Design the push button that lets stale gas out of a chamber at up to 3.45 bar. Pressed, it opens; released, it seals. It must never blow out.

Datum: the chamber's floor, plus inward. The floor is 7 mm thick with a 2.8 mm bore, opening into a 60° cone, 4.5 mm wide at the floor. A 1.2 mm vent enters the bore from the side at -3.8 mm. Seal: O-ring 2 × 1 mm.

A leaf spring bears at +1.6 mm with 5.5 N outward, rising 1.9 N/mm. A stop screw stands 6.2 mm from the bore's axis: 4 mm shoulder, 6 mm head with its underside at +2.0 mm. The chamber's wall is 4.35 mm from the bore's axis. Stroke about 1 mm, finger force at most 15 N. The ring should still seal when it is worn thinner. 300 a year, dry gas, handled with bare fingers.

With the head inside, gas pressure helps to seal and can't eject the plunger. It is turned from 316 rod.

The ring sits on a 2.1 mm neck. A 4 mm step behind it pushes it into the cone, and the 8 mm head stays 0.2 mm off the floor, so the plunger can follow a worn ring. The head reaches under the stop screw yet clears its shoulder by 0.2 mm. Its top at 1.0 mm gives 1.0 mm of stroke.

Below the neck a 0.7 mm collar keeps the ring off the edges of two flats, 2 mm apart. The flats leave about 1 mm² for gas, which goes on to a 2.2 mm waist beside the vent. The guides are 2.75 mm, 0.05 mm under the bore. The button stands 2.5 mm proud, so 1.5 mm still shows when pressed.

Finger force is 7.4 N from the leaf plus at most 0.345 MPa × 12.6 mm² = 4.3 N from the gas.

The model, in CadQuery:

```python
"""Purge plunger. The chamber's floor is at z = 0. A round collar keeps the O-ring in the neck."""

import cadquery as cq

EDGE = 0.3
FLOOR = 7
PURGE_BORE = 2.8
PURGE_PROUD = 2.5
PURGE_PLAY = 0.05
NECK_D = 2.1
NECK_L = 1.1
STEP_D, STEP_SINK, HEAD_GAP = 4, 0.1, 0.2  # a step follows the O-ring into the cone, and the head stays off the floor
COLLAR_Z = -STEP_SINK - NECK_L
COLLAR_L, GUIDE_L, WAIST_D, WAIST_L, WAYS_AF, WAYS_L = 0.7, 1.8, 2.2, 2, 2, 2
HEAD_D, HEAD_H, CROWN_D, CROWN_Z = 8, 1, 2, 1.6


def rod(d, start, end):
    """A round length on the z axis."""
    return cq.Workplane("XY", origin=(0, 0, start)).circle(d / 2).extrude(end - start)


land_d, waist_z = PURGE_BORE - PURGE_PLAY, GUIDE_L - FLOOR
ways = (
    cq.Workplane("XY", origin=(0, 0, COLLAR_Z - COLLAR_L))
    .rarray(WAYS_AF + land_d, 1, 2, 1)
    .rect(land_d, land_d)
    .extrude(-WAYS_L)
)
plunger = (
    rod(land_d, -FLOOR - PURGE_PROUD, waist_z)
    .faces("<Z")
    .chamfer(EDGE)
    .union(rod(WAIST_D, waist_z, waist_z + WAIST_L))
    .union(rod(land_d, waist_z + WAIST_L, COLLAR_Z))
    .cut(ways)
    .union(rod(NECK_D, COLLAR_Z, -STEP_SINK))
    .union(rod(STEP_D, -STEP_SINK, HEAD_GAP))
    .union(rod(HEAD_D, HEAD_GAP, HEAD_H))
    .union(rod(CROWN_D, HEAD_H, CROWN_Z))
)

result = plunger
```
